The table joins a sliding ball screw to a linear guide and carries the customer's tool. Datum: the tool's face and the screw's axis.

- Screw: 5 mm shoulder 5 mm back; M3 tip 4 mm long, with a nut 5.5 across flats that must stay below the tool's face.
- Tool: two M2.5 screws, 8 mm above and below the axis. Other loads: four M3 on 16 × 20 mm from underneath, centred 26 mm back.
- Guide block: 17 × 22.5 mm, centred 64.5 mm back, mounting face 25 mm below the axis, M2 threads 12 × 8 mm apart.
- Rail, 7 mm wide, reaches down to 21.8 mm below the axis; its plate's underside is at 18 mm. With the table run in, the rail begins 20.2 mm back, and the motor, above the plate, 18.2 mm back.
- Stop pads 73 mm back, in grooves 2.5 mm wide centred 10 mm either side, 15 to 17.5 mm below the axis.

Tool 1 kg, 100 N on the axis; outward stop 130 N. Yearly: 1,500.

Screw and block seat lie 25 mm apart in height, so the table is an L, milled in one piece from 6061. A bolted upright would add a joint in the line of thrust.

The upright is 12 mm wide and 5 thick. The outward stop bends it most: where the 4 mm root radius ends, 130 N × 14.5 mm / 50 mm³ = 38 MPa. A counterbore 3.8 mm deep hides the tip nut. The tip's hole is 3.4 mm, so the screw can find its own centre before the nut is tightened.

The base is 10.5 mm thick and passes 0.5 mm under the rail's plate. A channel 10 mm wide and 4 deep clears the rail. At the tail a pocket takes the block, which lies against one flank for direction.

Beside the pocket two horns, 3 mm high and 4 long, meet the pads. At 65 N each they see about 31 MPa at the root.

CAD program (build123d, mm):

```python
"""Table. y runs back from the tool's face, z up from the underside; the screw's axis is at z = 29."""

from build123d import *

PITCH = {2: 0.4, 2.5: 0.45, 3: 0.5}
CLEAR = {2: 2.2, 2.5: 2.7, 3: 3.4}
RUN_OUT = 0.7  # core hole beyond a blind thread
LEAD_IN = 0.3
SEAM = 0.2  # height of the band in which the base's top face is looked for
FRAME, AXIS_H = 28, 29
TIP_M = 3
HORN_L, HORN_H = 4, 3
TABLE_L, TABLE_W, TABLE_H, TABLE_T, TABLE_EDGE = 77, 23, 43, 10.5, 0.4
TABLE_Y = -48.5
LONG_EDGE, LONG_EDGE_FROM, EDGE_TIP = 0.7, 11.5, 0.5  # the wider chamfer along the top, which runs out in a cone
UPRIGHT_W, UPRIGHT_T, UPRIGHT_CORNER, SIDE_ROOT_R, BACK_ROOT_R = 12, 5, 2, 3, 4
SINK_D, SINK_DEEP = 10, 3.8
FACE_M, FACE_PITCH = 2.5, 16
CHANNEL_W, CHANNEL_DEEP, CHANNEL_FROM, CHANNEL_R, CHANNEL_EDGE = 10, 4, 15, 2, 0.5
POCKET_W, POCKET_FROM, POCKET_R = 18.5, 46.5, 3.5
SEAT_DEEP, SEAT_FROM, SEAT_W = 1, 47.5, 17.4  # the block's seat in the pocket's floor
LOAD_M, LOAD_HOLES, LOAD_AT, LOAD_TAP = 3, (16, 20), 26, 5
BLOCK_SINK_D = 4.2
BLOCK_SINK_DEEP = 2.1
PLATE_T = 4
GROOVE_DEEP = 1
GUIDE_M = 2
GUIDE_H = 8
BLOCK_W = 17
BLOCK_HOLES = (12, 8)
BLOCK_Y = 16
PLATE_Z = AXIS_H - FRAME / 2 - PLATE_T
RAIL_Z = PLATE_Z + GROOVE_DEEP
SEAT_Z = RAIL_Z - GUIDE_H
SEAT_X = (SEAT_W - BLOCK_W) / 2  # the block lies against the seat's left flank
BLOCK_AT = BLOCK_Y - TABLE_Y
HORN_AT = TABLE_L - HORN_L
DOWN = (Align.CENTER, Align.CENTER, Align.MAX)


def grid(across, along, centre=0):
    """The four corners of a hole pattern."""
    return [(i * across / 2, centre + j * along / 2) for i, j in ((1, 1), (-1, 1), (-1, -1), (1, -1))]


def tapped(m, depth):
    """A blind thread and its core hole, down from the current locations."""
    Cylinder(m / 2, depth, align=DOWN, mode=Mode.SUBTRACT)
    Cylinder((m - PITCH[m]) / 2, depth + RUN_OUT, align=DOWN, mode=Mode.SUBTRACT)


def outer_edges(piece, z):
    """The outline of the widest face that lies at z."""
    level = [f for f in piece.faces().filter_by(Plane.XY) if abs(f.center().Z - z) < 1e-4]
    return max(level, key=lambda f: f.bounding_box().diagonal).outer_wire().edges()


def table_outline():
    """The right half of the table's end, from the underside up."""
    w, u, e = TABLE_W / 2, UPRIGHT_W / 2, TABLE_EDGE
    return [(w - e, 0), (w, e), (w, TABLE_T - e), (w - e, TABLE_T), (u, TABLE_T), (u, TABLE_H - UPRIGHT_CORNER), (u - UPRIGHT_CORNER, TABLE_H)]


half = table_outline()
with BuildPart() as table:
    with BuildSketch(Plane.XZ) as end:
        Polygon(*half, *[(-x, z) for x, z in reversed(half)], align=None)
        fillet([v for v in end.vertices() if abs(abs(v.X) - UPRIGHT_W / 2) + abs(v.Y - TABLE_T) < 1e-4], SIDE_ROOT_R)
    extrude(amount=-TABLE_L)
    chamfer(table.faces().sort_by(Axis.Y)[0].edges(), TABLE_EDGE)
    with BuildSketch(Plane.YZ):  # the room for the motor, behind the upright
        with Locations((UPRIGHT_T, TABLE_T)):
            RectangleRounded(2 * TABLE_L, TABLE_H, BACK_ROOT_R, align=(Align.MIN, Align.MIN))
    extrude(amount=TABLE_W, both=True, mode=Mode.SUBTRACT)
    with BuildSketch(Plane.XY.offset(TABLE_T)):  # the channel that clears the rail
        with Locations((0, CHANNEL_FROM)):
            SlotOverall(POCKET_FROM + CHANNEL_W - CHANNEL_FROM, CHANNEL_W, align=(Align.MIN, Align.CENTER), rotation=90)
    extrude(amount=-CHANNEL_DEEP, mode=Mode.SUBTRACT)
    fillet(outer_edges(table, TABLE_T - CHANNEL_DEEP), CHANNEL_R)
    chamfer(table.faces().filter_by(Plane.XY).filter_by_position(Axis.Z, TABLE_T, TABLE_T + SEAM).sort_by(SortBy.AREA)[-1].inner_wires()[0].edges(), CHANNEL_EDGE)
    with Locations(*[(side * (TABLE_W / 2 + EDGE_TIP), LONG_EDGE_FROM, TABLE_T) for side in (-1, 1)]):
        Cone(0, LONG_EDGE + EDGE_TIP, LONG_EDGE + EDGE_TIP, align=DOWN, mode=Mode.SUBTRACT)
    with BuildSketch(Plane.XZ.offset(-LONG_EDGE_FROM)):
        with Locations(*[(side * TABLE_W / 2, TABLE_T) for side in (-1, 1)]):
            RegularPolygon(LONG_EDGE, 4)
    extrude(amount=-TABLE_L, mode=Mode.SUBTRACT)
    with Locations((0, HORN_AT, TABLE_T)):  # the pocket leaves a horn of this on each side
        Box(TABLE_W - 2 * LONG_EDGE, HORN_L, HORN_H, align=(Align.CENTER, Align.MIN, Align.MIN))
    for width, start, floor in ((POCKET_W, (0, POCKET_FROM), SEAT_Z + SEAT_DEEP), (SEAT_W, (SEAT_X, SEAT_FROM), SEAT_Z)):
        with BuildSketch(Plane.XY.offset(floor)):
            with Locations(start):
                RectangleRounded(width, TABLE_L, POCKET_R, align=(Align.CENTER, Align.MIN))
        extrude(amount=TABLE_T + HORN_H, mode=Mode.SUBTRACT)
    with Locations(Location((0, 0, AXIS_H), (90, 0, 0))):
        CounterBoreHole(CLEAR[TIP_M] / 2, SINK_D / 2, SINK_DEEP, UPRIGHT_T)
        CounterSinkHole(SINK_D / 2, SINK_D / 2 + LEAD_IN, SINK_DEEP, 90)
        with GridLocations(0, FACE_PITCH, 1, 2):
            CounterSinkHole(FACE_M / 2, FACE_M / 2 + LEAD_IN, UPRIGHT_T, 90)
    with Locations(*[Location((x, y, 0), (180, 0, 0)) for x, y in grid(*BLOCK_HOLES, BLOCK_AT)]):
        CounterBoreHole(CLEAR[GUIDE_M] / 2, BLOCK_SINK_D / 2, BLOCK_SINK_DEEP, SEAT_Z)
    with Locations(*[Location((x, y, 0), (180, 0, 0)) for x, y in grid(*LOAD_HOLES, LOAD_AT)]):
        tapped(LOAD_M, LOAD_TAP)

result = table.part
```
